A spraying drone's arm folds on this fork and is locked open in it, with one design turned over to suit all four corners, 4,000 a year, outdoors in chemical spray. From the centre of the cable hole in its flat mounting face, which meets a frame block with four M6 threads at ±17 × ±11.5 mm, two 4 mm dowels at ±26 mm and a 22 mm cable sleeve in the middle, two 8 mm pins with a 50 mm grip stand 30 mm out and 28 mm to each side, leaning 7° outward at the top. The arm's lugs, 38.3 mm high over their bushes with 28 mm round eyes, turn on one pin and bring 215 N m of upward bending; a rubber buffer with a 5 mm stem sits behind the locking eye, 12 mm below centre, and a pin sensor hangs under the fork on two M3 screws, 9 mm either side of the middle, with its lead entering 13 mm behind the pins.

Seen from the side the fork is one constant shape, an upright back with two tilted ears. I extrude that section in 6061-T6, saw it 76 mm wide, mill and round the ears and ream both in line, which keeps the pin holes true.

The ears stand 38.7 mm apart, so the lugs have 0.4 mm of play. As extruded, an open gap of this size may be about 0.5 mm out either way, and the lugs might not go in. So the section is extruded with 0.5 mm to spare on both faces of each ear, and these are milled to size, on the inside right down to the back. Small lead-ins at their tips guide the lugs. Over the ears it measures 49.4 mm, just under the pins' grip.

Each ear is 5.35 mm thick. The 215 N m act over 44 mm between the ears, so each hole carries 2.4 kN, or 57 MPa of bearing pressure. The 10 mm from hole centre to ear tip leaves 38 MPa in shear.

The 10 mm back leaves nearly 4 mm behind the turning eyes where they lean closest to it. Holes for buffer, sensor and lead are on both sides, since the fork is used either way up.

The model, in OpenSCAD:

```openscad
// Hinge fork. One fork serves all four corners, so it has the holes for buffer and sensor on both sides.
//
// The origin is midway between the two pins, with x out along the arm and z up; the cable hole's centre on the mounting face is at x = -30.

$fn = 96;
eps = 0.01;

CLEAR_M6 = 6.6;
LEAD_IN = 0.5;
BLOCK_FACE = 22;
WIRE_HOLE = 22;
HINGE_OUT = 52;  // to the line of the two pins, measured like BLOCK_FACE from where the centre lines of the frame's beams cross
HINGE_TILT = 7;  // the front arms fold upward and the rear arms downward
PIN_D = 8;
PIN_Y = 28;  // one pin is the hinge, the other locks it
PIN_GRIP = 50;  // of both pins
PIN_HOLE = PIN_D + 0.03;
FORK_H = PIN_GRIP - 0.6;
FORK_GAP = 38.7;
FORK_BACK = 10;
EAR_R = 10;
FORK_W = 2 * (PIN_Y + EAR_R);
FORK_REAR = HINGE_OUT - BLOCK_FACE;
FORK_SCREWS = [for (y = [-17, 17], z = [-11.5, 11.5]) [y, z]];
DOWELS = [[-26, 0], [26, 0]];
DOWEL_D = 4;
BUFFER_AT = [PIN_Y, -12];
BUFFER_STEM = 5;
SENSOR_SCREWS = [[0, -9], [0, 9]];
SENSOR_LEAD_X = -13;
SENSOR_LEAD_HOLE = 5;

function reversed(points) = [for (i = [len(points) - 1 : -1 : 0]) points[i]];

function on_back(x, level) = [x, level / cos(HINGE_TILT) - x * tan(HINGE_TILT)];

function on_ear(x, level) = [
    x * cos(HINGE_TILT) + level * sin(HINGE_TILT),
    level * cos(HINGE_TILT) - x * sin(HINGE_TILT)
];

// One side of the section, s = -1 or 1; the ear runs 2 mm past its tip, to be trimmed by the rounded plan.
function ear(s) = [
    on_back(-FORK_REAR, s * FORK_H / 2),
    on_ear(EAR_R + 2, s * FORK_H / 2),
    on_ear(EAR_R + 2, s * (FORK_GAP / 2 + 2)),
    on_ear(EAR_R - 2, s * FORK_GAP / 2),
    on_back(FORK_BACK - FORK_REAR, s * FORK_GAP / 2)
];

// The fork's extruded section (x, z): an upright back and two tilted ears, with a lead-in for the lugs.
module fork_outline() {
    polygon(concat(ear(-1), reversed(ear(1))));
}

// A plain hole from the current place, along its -z.
module bore(d, depth) {
    translate([0, 0, -depth - eps])
        cylinder(h = depth + 2 * eps, d = d);
}

// A hole with a 90 degree countersink that is sink_d wide at the face.
module countersunk_bore(d, sink_d, depth) {
    bore(d, depth);
    translate([0, 0, -sink_d / 2])
        cylinder(h = sink_d / 2 + eps, r1 = 0, r2 = sink_d / 2 + eps);
}

module fork_body() {
    intersection() {
        rotate([90, 0, 0])
            linear_extrude(FORK_W + 2, center = true)
                fork_outline();
        rotate([0, HINGE_TILT, 0])
            linear_extrude(2 * FORK_H, center = true)
                translate([EAR_R - FORK_W / 2, 0])
                    offset(r = EAR_R)
                        square(FORK_W - 2 * EAR_R, center = true);
    }
}

// Holes from an ear's outer face
module ear_holes() {
    for (y = [-PIN_Y, PIN_Y])
        translate([0, y, 0])
            countersunk_bore(PIN_HOLE, PIN_D + 2 * LEAD_IN, FORK_H / 2);
    for (p = SENSOR_SCREWS)
        translate(p)
            bore(3, FORK_H / 2);
    translate([SENSOR_LEAD_X, 0, 0])
        countersunk_bore(SENSOR_LEAD_HOLE, SENSOR_LEAD_HOLE + 2 * LEAD_IN, FORK_H / 2);
}

// Holes from the inner face of the back
module back_holes() {
    countersunk_bore(WIRE_HOLE, WIRE_HOLE + 2 * LEAD_IN, FORK_BACK);
    for (p = FORK_SCREWS)
        translate(p)
            bore(CLEAR_M6, FORK_BACK);
    for (p = DOWELS)
        translate(p)
            bore(DOWEL_D + 0.02, FORK_BACK);
    for (s = [-1, 1])
        translate([s * BUFFER_AT[0], BUFFER_AT[1]])
            bore(BUFFER_STEM, FORK_BACK);
}

difference() {
    fork_body();
    for (turn = [0, 180])
        rotate([0, HINGE_TILT, 0])
            rotate([turn, 0, 0])
                translate([0, 0, FORK_H / 2])
                    ear_holes();
    translate([FORK_BACK - FORK_REAR, 0, 0])
        rotate([90, 0, 90])
            back_holes();
}
```
